Fuses and plugs on an upright power board need a lid that students can take off outwards, with the robot standing in a field. Datum: deck top under the middle of the board's back; x outwards, y rearwards, z up.

The case behind it has a back wall from x −6 to −4 with its top at z 57.7, ends at y ±75.5, and a floor reaching x 36.7 with its underside at z 5.5. M3 threads sit at x 37, y ±12, z 11.5. At the rear, the case has its own low wall from y 75.5 to 77.3, up to z 16.

Inside, the leads bulge to x 36.9 low down, and the highest fuse has its outer edge at x 17.8, z 48. An upper deck covers everything inboard of x 5, with its underside at z 60. A tray begins at y 82. Rain and thrown soil hit it; it carries no load. One a year.

With no load to carry, the lid can be a thin hood: PA12, powder-printed, with 1.5 mm walls. It is open at the back and below, so it slides straight on from outside and water has nowhere to stand.

It keeps 0.3 mm play to the case's top and ends. The flat part of the roof is at 59.5 mm, which passes under the upper deck with 0.5 mm to spare and covers the top of the case's back wall. From x 7 the roof slopes down to 35.5 mm at the outer face, so rain and soil run off away from the joint. The slope still clears the highest fuse by about 1 mm, and the outer wall's inside, at x 37, just clears the leads.

The rear end is cut away up to 16.3 mm, where the case has its own wall. Two 3.4 mm holes low in the outer face take the screws, within easy reach. The front outer corner is cut off at 6 mm.

The model, in CadQuery:

```python
"""Power cover. Origin: on the deck, under the middle of the board's back. It slides over the case from outside."""

import cadquery as cq

M3_CLEAR = 3.4
CASE_WALL = 2
POWER_BOARD = (150, 48)
THIN_WALL, COVER_PLAY = 1.5, 0.3
POWER_BACK = 4
POWER_DEEP = 37
POWER_FLOOR = 5.5
POWER_TOP, POWER_KNEE, POWER_EAVE, POWER_CORNER = 59.5, 7, 35.5, 6  # the roof starts under the raised deck, and slopes outwards
POWER_BOSS = 8
POWER_COVER_U = 12
POWER_WINDOW = ((12, 32), 16)
BOTH = (-1, 1)


def pairs(x, ys):
    return [(i * x, y) for y in ys for i in BOTH]


POWER_HALF, POWER_REAR = POWER_BOARD[0] / 2 + 0.5, -POWER_BACK - CASE_WALL
POWER_COVER_SCREWS = pairs(POWER_COVER_U, [POWER_FLOOR + CASE_WALL + POWER_BOSS / 2])

rear, half = POWER_REAR - THIN_WALL, POWER_HALF + COVER_PLAY


def hood(inset):
    """The cover's outline as a solid, drawn in from the outside by the inset."""
    side, end, corner = POWER_DEEP + THIN_WALL - inset, half + THIN_WALL - inset, POWER_CORNER - 0.6 * inset
    plan = (
        cq.Workplane("XY")
        .polyline([(rear, -end), (side - corner, -end), (side, corner - end), (side, end), (rear, end)])
        .close()
        .extrude(POWER_TOP)
    )
    return (
        cq.Workplane("XZ")
        .polyline([(rear, POWER_FLOOR), (side, POWER_FLOOR), (side, POWER_EAVE - inset / 2),
                   (POWER_KNEE - inset / 3, POWER_TOP - inset), (rear, POWER_TOP - inset)])
        .close()
        .extrude(end, both=True)
        .intersect(plan)
    )


cover = hood(0).cut(hood(THIN_WALL))

# for the case's rear wall
cover = cover.cut(
    cq.Workplane("XY", origin=(rear, half, 0))
    .box(POWER_DEEP - rear, THIN_WALL, POWER_WINDOW[1] + COVER_PLAY, centered=False)
)

cover = cover.cut(
    cq.Workplane("YZ", origin=(POWER_DEEP, 0, 0))
    .pushPoints(POWER_COVER_SCREWS)
    .circle(M3_CLEAR / 2)
    .extrude(THIN_WALL)
)

result = cover
```
